- Job: closes the floor of a small five-sided robot tile and keeps its coin cell pressed in place. It comes off, with a single screw, to change the cell.
- Datum: tile axis, outside of the floor at z = 0.
- Opening in the tile's floor: a pentagon with flats 22.9 mm from the axis up to z = 0.7, then 22.1 mm up to z = 1.5. One flat faces −144°; the floor behind it is clear on the inside.
- Main board above: underside at z = 9.8, with an M2 screw coming down at radius 20.6, 36°.
- Over the opening: the tile's own posts and their ribs, from z = 1.5 up. The posts stand at 108°, 180°, −108° and −36°, and leave a circle of 20.1 mm radius free up to z = 4.3.
- Cell: 35.5 mm across, on the axis, underside at z = 1.6. Its protection board, 3 x 8 x 2 mm, sticks out at 155° and must not turn.
- Foam pad under the cell: 26 mm across, 1 mm thick, squeezed to 0.7. It pushes down with up to 10 N, always.
- Indoors, four a year.

A steady 10 N in the middle of a thin plate is the problem here, since resin creeps. The plate is 1.2 mm thick. A hoop round the cell, 1.5 mm wide, rises to 4 mm; for its width it is (4/1.2)³ = 37 times as stiff as the plate, and it leads the push to the post. It is left open toward the hooked side, so the panel can swing clear of the cell. That side is cut off 12.3 mm from the axis (HOOP_REACH 10.6). At 12.5 mm a splinter of the hoop would be left standing at 169°, beside the gap for the protection board: 0.2 mm wide and 2.8 mm tall, it would break off inside the tile.

Two tongues, 4 mm wide, reach 1.5 mm over the tile's floor. Opposite them a 6 mm post rises to the main board and takes its screw in a bonded brass insert. A cone blends the post's root into the plate.

A 0.7 mm flange fills the rebate with 0.15 mm of play. A shallow pocket sets the pad at 0.9 mm, which gives the 0.3 mm of squeeze. Two cheeks hold the protection board.

It is printed in resin with its outside on the plate.

The model, in FreeCAD:

```python
"""Pentagon floor panel."""

import math

import FreeCAD as App
import Part
from FreeCAD import Vector

HEXAGON, PENTAGON = 6, 5
EDGE = 48
GOLDEN = (1 + math.sqrt(5)) / 2
RIM_HEIGHT = {HEXAGON: EDGE * GOLDEN**2 * math.sqrt(3) / 2, PENTAGON: EDGE * math.sqrt(12.5 + 4.1 * math.sqrt(5)) / 2}  # of a tile's rim, above the centre of the ball that such tiles would close into
APOTHEM = {n: EDGE / 2 / math.tan(math.pi / n) for n in RIM_HEIGHT}
LEAN = {n: math.degrees(math.atan(APOTHEM[n] / RIM_HEIGHT[n])) for n in RIM_HEIGHT}  # every wall points at the ball's centre
DEPTH = 14
FLOOR = 1.5
LEAD_IN = 0.3
PLAY = 0.15  # a side, on printed faces
POST_D = 6
BOARD_POST_R = 20.6
INSERT_L = 4
INSERT_HOLE_D = 3.3
SCREW_HOLE_D = 2.2
BOARD_SCREW_ROOM = 4.5
HATCH_INSET = 6  # from the floor's edge to the seam
HATCH_T, FLANGE_T, FLANGE_LAP = {HEXAGON: 1, PENTAGON: 1.2}, 0.7, 0.8
TONGUE_X, TONGUE_W, TONGUE_T, TONGUE_ROOT, TOE_L = {HEXAGON: 11, PENTAGON: 6}, 4, 1.2, 2, 0.7  # two tongues hook over the floor
HATCH_POST_ANGLE = 36  # opposite them, its post takes the board's fourth screw
FOOT_BLEND = 1  # at the root of the post
HOOP_R, HOOP_W, HOOP_TOP = 18.3, 1.5, 4  # its inner radius
HOOP_REACH = 10.6  # it keeps so far from the tongues' edge, to swing clear of the cell; under 10.5 a splinter stays beside the protection board's gap
CHEEK_SIZE = (2, 1, 1.6)  # one each side of the cell's protection board keeps it from turning
BOARD_Z = 9.8  # so that the tallest part under it (1.45) clears a stock cell by 0.5
CELL_ANGLE = 155
CELL_D = 35.5
GUARD_SIZE = (3, 8, 2)
PAD_D = 26
PAD_Z = 0.9

ORIGIN, UP = Vector(0, 0, 0), Vector(0, 0, 1)


def polar(radius, angle):
    return radius * math.cos(math.radians(angle)), radius * math.sin(math.radians(angle))


def wall_angle(n, k):
    return 360 / n * k


def apothem_at(n, z, inside=0):
    """From the tile's axis to the wall at height z, or to a face that lies so far inside the wall."""
    return APOTHEM[n] - (DEPTH - z) * math.tan(math.radians(LEAN[n])) - inside / math.cos(math.radians(LEAN[n]))


def outline(n, apothem):
    radius = apothem / math.cos(math.pi / n)
    corners = [Vector(*polar(radius, 180 / n + wall_angle(n, k)), 0) for k in range(n)]
    return Part.Face(Part.makePolygon(corners + corners[:1]))


def hatch_frame(n):
    """The floor panel hooks in at the last wall but one."""
    return App.Placement(ORIGIN, App.Rotation(UP, wall_angle(n, -2)))


def seam_at(n):
    return apothem_at(n, 0) - HATCH_INSET


HATCH_POST_AT = polar(BOARD_POST_R, HATCH_POST_ANGLE)

n = PENTAGON

seam, plate = seam_at(n), HATCH_T[n]
edge, tip, top = seam - FLANGE_LAP - PLAY, seam + TOE_L, FLOOR + TONGUE_T
x, y = HATCH_POST_AT

# post, blended into the panel and hollowed for the cell
foot_top = plate + 2 * FOOT_BLEND
foot = Part.makeCone(POST_D / 2 + FOOT_BLEND, POST_D / 2, 2 * FOOT_BLEND, Vector(x, y, plate))
post = Part.makeCylinder(POST_D / 2, BOARD_Z - foot_top, Vector(x, y, foot_top)).fuse(foot)
post = post.cut(Part.makeCylinder(CELL_D / 2 + PLAY, BOARD_Z))

panel = outline(n, seam - PLAY).extrude(Vector(0, 0, FLANGE_T))
panel = panel.fuse(outline(n, edge).extrude(Vector(0, 0, plate))).removeSplitter()

# pocket for the cell's pad
panel = panel.cut(Part.makeCylinder(PAD_D / 2 + 2 * PLAY, plate - PAD_Z, Vector(0, 0, PAD_Z)))

# tongues, relieved behind the toe for the swing
profile = [(edge - TONGUE_ROOT, plate), (edge, plate), (edge, FLOOR + LEAD_IN), (seam, FLOOR), (tip - LEAD_IN, FLOOR),
           (tip, FLOOR + LEAD_IN), (tip, top), (edge - TONGUE_ROOT, top)]
tongues = []
for middle in (-TONGUE_X[n], TONGUE_X[n]):
    points = [Vector(px, middle - TONGUE_W / 2, pz) for px, pz in profile]
    tongue = Part.Face(Part.makePolygon(points + points[:1])).extrude(Vector(0, TONGUE_W, 0))
    tongues.append(tongue.transformed(hatch_frame(n).toMatrix()))

# cheeks
cheeks = []
spacing = GUARD_SIZE[1] + CHEEK_SIZE[1] + 2 * LEAD_IN
for middle in (-spacing / 2, spacing / 2):
    corner = Vector((CELL_D + GUARD_SIZE[0] - CHEEK_SIZE[0]) / 2, middle - CHEEK_SIZE[1] / 2, plate)
    cheeks.append(Part.makeBox(*CHEEK_SIZE, corner).rotated(ORIGIN, UP, CELL_ANGLE))

# hoop
hoop = Part.makeCylinder(HOOP_R + HOOP_W, HOOP_TOP - plate, Vector(0, 0, plate))
hoop = hoop.cut(Part.makeCylinder(HOOP_R, 2 * HOOP_TOP))
swing_room = Part.makeBox(EDGE, EDGE, 2 * HOOP_TOP, Vector(seam - HOOP_REACH, -EDGE / 2, 0))
hoop = hoop.cut(swing_room.transformed(hatch_frame(n).toMatrix()))
gap_w = GUARD_SIZE[1] + 2 * LEAD_IN
gap = Part.makeBox(2 * GUARD_SIZE[0], gap_w, 2 * HOOP_TOP, Vector(CELL_D / 2 - GUARD_SIZE[0], -gap_w / 2, 0))
hoop = hoop.cut(gap.rotated(ORIGIN, UP, CELL_ANGLE))

panel = panel.multiFuse(tongues + cheeks + [hoop, post]).removeSplitter()

# seat of the insert
panel = panel.cut(Part.makeCylinder(INSERT_HOLE_D / 2, INSERT_L, Vector(x, y, BOARD_Z - INSERT_L)))
panel = panel.cut(Part.makeCone(INSERT_HOLE_D / 2, INSERT_HOLE_D / 2 + LEAD_IN, LEAD_IN, Vector(x, y, BOARD_Z - LEAD_IN)))
panel = panel.cut(Part.makeCylinder(SCREW_HOLE_D / 2, BOARD_SCREW_ROOM, Vector(x, y, BOARD_Z - BOARD_SCREW_ROOM)))

result = panel.removeSplitter()
Part.show(result)
```
